In a hollow robot joint, this lining keeps the arm's leads off a motor shaft that spins around them at up to 1,600 rpm, and it carries the output's rotation back to an encoder. Taking the joint's mounting face as zero, it is bonded into a 13 mm bore of the output flange from 54.1 to a shoulder at 69 mm; a plain bush of 13.02 mm bore runs on it from −55.5 to −45.5; a rubber seal grips it near 30; a magnetic encoder ring of 12.94 mm bore is pushed on its rear end, at −60. The motor shaft's bore is 14 mm. Three leads of 3.2 mm, side by side, must pass. The joints need 300 a year.

One outside diameter has to serve a bonded seat, a running bush, a seal and a press fit. So the tube is plain and ground over its whole length to 12.96 mm. That leaves 0.04 mm for the adhesive and 0.06 mm for the bush, while the encoder ring grips by 0.02 mm. The spinning shaft stays 0.5 mm clear all round.

The three leads are about 10 mm wide together. A bore of 11 mm lets them through and leaves a wall of 1 mm, stiff enough since the tube is held near both ends.

Stainless 304 needs no plating that would upset the ground size, and is practically non-magnetic beside the encoder. The tube is faced to 129 mm, from the flange's shoulder to the encoder ring's stop. All end edges have 0.3 mm chamfers, so that they cut neither the seal nor the leads.

CAD program (build123d, mm):

```python
"""Shoulder cable tube."""

import math
from types import SimpleNamespace as Sizes
from build123d import *

PLAY = 0.04  # of pilots and bonded seats, taken off the shaft or added to the bore
SLIP = 0.1  # of a dowel in the piece that slides on over it: takes up the scatter of the two hole patterns
LINK_SLIP = 0.05  # the same in the links and the tool flange, where both patterns are reamed on the mill
SPLINE_Z = 10
STACK_TOP = -2.5
TUBE_D, TUBE_BORE = 13, 11
REAR_WALL = 9
STANDOFF = 8
ENCODER = Sizes(shaft_end=1.5, tube_end=6, track=5, gap=0.6, lip=1)
GROMMET = Sizes(d=16, free=17.4, h=6, shoulder=3)
LARGE = Sizes(name="Shoulder", gear=32, od=110, pcd=100, m=5, spline=14, pd=81.28, cup=23.8, pilot=90, cup_room=83, boss=52, boss_bore=26, boss_pcd=40,
              flex_m=8, flex_screw=30, flex_tap=17.5, flex_pin=(5, 20), flex_pin_pcd=45, ring_id=60, ring_od=90, ring_b=13, race=74.2, roller=4.9, nip=0.15, bearing_z=52, top=70, face=76,
              flange_d=78, link_pcd=68, link_m=5, link_screw=18, link_pin=(5, 12), link_pilot=50, floor=8, mount_screw=80,
              stator=85, stack=23, ends=5.5, gap_d=63, rotor_bore=51, rim=2.2, barrel=90, wall_z=-32, lead_r=36, lead_d=2, brake_d=68, brake_l=13, brake_nm=2.5,
              motor_nm=(2.4, 4.8), amps=(10.5, 21), rated=137, peak=333, speed=95, grams=(445, 178, 240, 291, 174, 191, 173, 127, 290, 45))
MEDIUM = Sizes(name="Elbow", gear=25, od=85, pcd=75, m=4, spline=10, pd=63.5, cup=21.8, pilot=67, cup_room=65, boss=40, boss_bore=20, boss_pcd=30,
               flex_m=6, flex_screw=25, flex_tap=14.5, flex_pin=(4, 16), flex_pin_pcd=34, ring_id=40, ring_od=65, ring_b=10, race=52, roller=3.8, nip=0.1, bearing_z=45, top=60, face=65,
               flange_d=56, link_pcd=46, link_m=4, link_screw=16, link_pin=(5, 12), link_pilot=32, floor=8, mount_screw=70,
               stator=60, stack=25, ends=4.5, gap_d=43, rotor_bore=33, rim=1.8, barrel=65, wall_z=-33, lead_r=25, lead_d=1.6, brake_d=58, brake_l=12, brake_nm=1.2,
               motor_nm=(1.0, 2.3), amps=(6.5, 15), rated=67, peak=157, speed=150, grams=(210, 84, 110, 170, 76, 111, 93, 67, 180, 30))
SMALL = Sizes(name="Wrist", gear=20, od=70, pcd=62, m=3, spline=7.5, pd=50.8, cup=21.3, pilot=55, cup_room=52, boss=32, boss_bore=16, boss_pcd=24,
              flex_m=4, flex_screw=20, flex_tap=11, flex_pin=(3, 14), flex_pin_pcd=24, ring_id=30, ring_od=55, ring_b=10, race=42.1, roller=3.8, nip=0.1, bearing_z=41, top=55, face=59,
              flange_d=46, link_pcd=38, link_m=4, link_screw=14, link_pin=(4, 10), link_pilot=26, floor=6, mount_screw=60,
              stator=50, stack=14, ends=4, gap_d=35, rotor_bore=26, rim=1.6, barrel=55, wall_z=-22, lead_r=20.5, lead_d=1.4, brake_d=52, brake_l=11, brake_nm=0.5,
              motor_nm=(0.42, 1.2), amps=(4.4, 12.6), rated=29, peak=82, speed=180, grams=(130, 56, 60, 69, 44, 49, 71, 49, 125, 22))
for j in (LARGE, MEDIUM, SMALL):
    j.stack_z = STACK_TOP - j.stack
    j.back = j.wall_z - REAR_WALL
    j.brake_z = j.back - j.brake_l
    j.board_z = j.brake_z - STANDOFF
    j.spline_top = SPLINE_Z + j.spline
    j.boss_z = j.spline_top + j.cup
    j.boss_t = round(0.084 * j.pd, 1)
    j.bearing_top = j.bearing_z + j.ring_b
    j.hub_z = j.bearing_z + 2.1
    j.boss_face = j.boss_z - j.boss_t
    j.flex_pin_in = j.boss_face + j.flex_pin[1] - j.hub_z
    j.flex_pin_hole, j.link_pin_hole = j.flex_pin[0] + SLIP, j.link_pin[0] + LINK_SLIP
    j.shaft_z = (j.brake_z - ENCODER.shaft_end, j.spline_top + 3)
    j.grommet_z = j.face + 2 - GROMMET.h
    j.tube_z = (j.brake_z - ENCODER.tube_end, j.grommet_z - GROMMET.shoulder)


def half_section(points):
    """The sketch of a turned piece: corners as (diameter, z), or (diameter, z, chamfer)."""
    with BuildSketch(Plane.XZ) as sketch:
        with BuildLine():
            Polyline([(d / 2, z) for d, z in chamfered(points)], close=True)
        make_face()
    return sketch.sketch


def chamfered(points):
    """A half section with each of its chamfers as two corners."""
    out = []
    for before, p, after in zip([points[-1], *points], points, [*points[1:], points[0]]):
        for q in (before, after) if len(p) > 2 else ():
            share = p[2] / math.hypot((q[0] - p[0]) / 2, q[1] - p[1])
            out.append((p[0] + (q[0] - p[0]) * share, p[1] + (q[1] - p[1]) * share))
        out += [p] * (len(p) == 2)
    return out


def ring_section(d, od, z0, z1, edge=0.0):
    return [(a, z, edge)[:3 if edge else 2] for a, z in ((d, z0), (od, z0), (od, z1), (d, z1))]


def cable_tube_section(j):
    """Ground outside: it is the journal of the bush in the motor shaft."""
    return ring_section(TUBE_BORE, TUBE_D - PLAY, *j.tube_z, 0.3)


j = LARGE

with BuildPart() as tube:
    revolve(half_section(cable_tube_section(j)), Axis.Z)

result = tube.part
```
